This part closes the underside of a small servo. Take its rim plane as z = 0, z downward, x = 0 at mid-length.

- Above it: a metal case, 40.5 x 20 mm, corners R1.5. Its lip, 38.2 x 17.7, reaches z 0.8; the lip's corners are cut back to 2.15 from the screw axes, and it has a gap 8 wide for the cable sleeve.
- Four 2 mm screws at x ±18.25, y ±8. Heads 3.5 across and 1.3 high bear at z 2.6.
- A 16 mm motor at x 6.2, ending at z 2.4.
- A foam pad, 10 x 10 x 2.5, at x -8. It must press on a circuit board at z 0.8, squeezed by about a third.
- At the end x -20.25: a rubber cable sleeve needing an opening 5.8 wide and 2.7 high from the rim, with a flange inside it, 7.4 wide and 0.8 thick.

The servo passes a 41 x 20.5 mm opening and has 6 mm below the rim. Dry use. 20,000 a year.

A shallow tray with many small seats, at this volume, calls for injection moulding. PA6-GF30 is stiff enough for 1 mm walls. The cable opening is a notch open to the rim, so the mould parts there and needs no slides. Walls draft 1.2° outside and 0.6° inside.

The floor's inner face lies at z 2.5. That leaves the pad 1.7 mm, a squeeze of 32 %. The motor would clear this floor by only 0.1 mm, so it is sunk by 0.2 mm there, leaving 0.8 mm of plastic.

Each screw runs through a solid corner boss that reaches the rim, so clamping loads a 2.6 mm column and does not bend the floor. The bosses have a 1.95 mm radius, 0.2 mm clear of the metal lip. Outside, corner reliefs 0.9 mm deep take most of each head, and 0.4 mm stands proud. Behind the notch, a pocket 8 mm wide and 1 mm long takes the sleeve's flange.

The model, in build123d:

```python
"""Bottom cover. Here z runs upward from the outer ends of the screw heads; the rim plane is at z = 3.9."""

import functools
import math
from collections import namedtuple
from build123d import *

def polar(radius, angle, about=(0, 0)):
    return about[0] + radius * math.cos(math.radians(angle)), about[1] + radius * math.sin(math.radians(angle))


LENGTH = 40.5
WIDTH = 20
CORNER_R = 1.5
WALL, ROOT_R, DRAFT = 1.0, 0.3, 0.6
BASE_Z = 0.4
BAND_Z0 = 3.9
SCREW_X, SCREW_Y = LENGTH / 2 - 2, WIDTH / 2 - 2
SCREW_HEAD_H = 1.3
SCREW_HOLE_D = 2.2
SCREW_BOSS_R = 1.95
RELIEF_R = 2.3
FLOOR_Z, FLOOR_SINK, STEP_Z = BASE_Z + WALL, 0.2, 2.1
GROMMET_W = 5.8
GROMMET_LIP = 0.8
GROMMET_NOTCH_W = 8
Gear = namedtuple("Gear", "module teeth shift addendum backlash")
MOTOR_PINION, WHEEL_A = Gear(0.3, 9, 0.45, 0.9, 0.02), Gear(0.3, 42, -0.45, 1, 0.04)
PINION_C, OUTPUT_WHEEL = Gear(0.4, 11, 0.4, 0.88, 0.01), Gear(0.4, 39, -0.4, 1, 0.006)


def centres(pinion, wheel):
    return pinion.module * (pinion.teeth + wheel.teeth) / 2


OUTPUT_AT = (-10.9, 0)
CENTRE_PIN_ANGLE = -12.7
CENTRE_PIN_AT = polar(centres(PINION_C, OUTPUT_WHEEL), CENTRE_PIN_ANGLE, OUTPUT_AT)
MOTOR_ANGLE = math.degrees(math.asin(-CENTRE_PIN_AT[1] / centres(MOTOR_PINION, WHEEL_A)))
MOTOR_AT = (polar(centres(MOTOR_PINION, WHEEL_A), MOTOR_ANGLE, CENTRE_PIN_AT)[0], 0)
MOTOR_D = 16
BELOW = (Align.CENTER, Align.CENTER, Align.MAX)
ABOVE = (Align.CENTER, Align.CENTER, Align.MIN)


def level(z):
    return Plane.XY.offset(z)


def screw_corners():
    return GridLocations(2 * SCREW_X, 2 * SCREW_Y, 2, 2)


def corner_blocks(radius):
    """Four squares, rounded about the case screws and open to the corners."""
    side = LENGTH - 2 * SCREW_X + 2 * radius
    with BuildSketch() as blocks:
        with GridLocations(LENGTH, WIDTH, 2, 2):
            RectangleRounded(side, side, radius)
    return blocks.sketch


def outer_plan():
    with BuildSketch() as plan:
        RectangleRounded(LENGTH, WIDTH, CORNER_R)
    return plan.sketch


def inner_plan():
    """Inside the cover, the screw bosses run into the corners"""
    with BuildSketch() as plan:
        Rectangle(LENGTH - 2 * WALL, WIDTH - 2 * WALL)
        add(corner_blocks(SCREW_BOSS_R), mode=Mode.SUBTRACT)
        fillet([v for v in plan.vertices() if abs(v.X) > SCREW_X + 0.5 or abs(v.Y) > SCREW_Y + 0.5], 2 * ROOT_R)
    return plan.sketch


@functools.cache
def base_skin():
    with BuildPart() as skin:
        with BuildSketch(level(BAND_Z0)):
            add(outer_plan())
        extrude(amount=BASE_Z - BAND_Z0, taper=2 * DRAFT)
        fillet(skin.edges().group_by(Axis.Z)[0], 0.3)
        extrude(corner_blocks(RELIEF_R), amount=SCREW_HEAD_H, mode=Mode.SUBTRACT)
    return skin.part


GROMMET_NOTCH_H = BAND_Z0 - FLOOR_Z + FLOOR_SINK


@functools.cache
def base_room():
    """The inside of the bottom cover: it steps over the screw heads, and the floor is sunk under motor and grommet"""
    with BuildPart() as room:
        with BuildSketch(level(BAND_Z0)):
            add(inner_plan())
        extrude(amount=FLOOR_Z - BAND_Z0, taper=DRAFT)
        extrude(corner_blocks(RELIEF_R + 0.8), amount=STEP_Z, mode=Mode.SUBTRACT)
        fillet(room.edges().group_by(Axis.Z)[0], ROOT_R)
        with Locations((*MOTOR_AT, FLOOR_Z)):
            Cone(MOTOR_D / 2, MOTOR_D / 2 + 2 * FLOOR_SINK, FLOOR_SINK, align=BELOW)
        with BuildSketch(level(BAND_Z0)):
            with Locations((-LENGTH / 2, 0)):
                Rectangle(WALL + 0.1, GROMMET_W, align=(Align.MIN, Align.CENTER))
                with Locations((WALL, 0)):
                    Rectangle(GROMMET_LIP + 0.2, GROMMET_NOTCH_W, align=(Align.MIN, Align.CENTER))
        extrude(amount=-GROMMET_NOTCH_H)
        with Locations((0, 0, SCREW_HEAD_H)):
            with screw_corners():
                Cylinder(SCREW_HOLE_D / 2, BAND_Z0 - SCREW_HEAD_H, align=ABOVE)
    return room.part


with BuildPart() as cover:
    add(base_skin())
    add(base_room(), mode=Mode.SUBTRACT)

result = cover.part
```
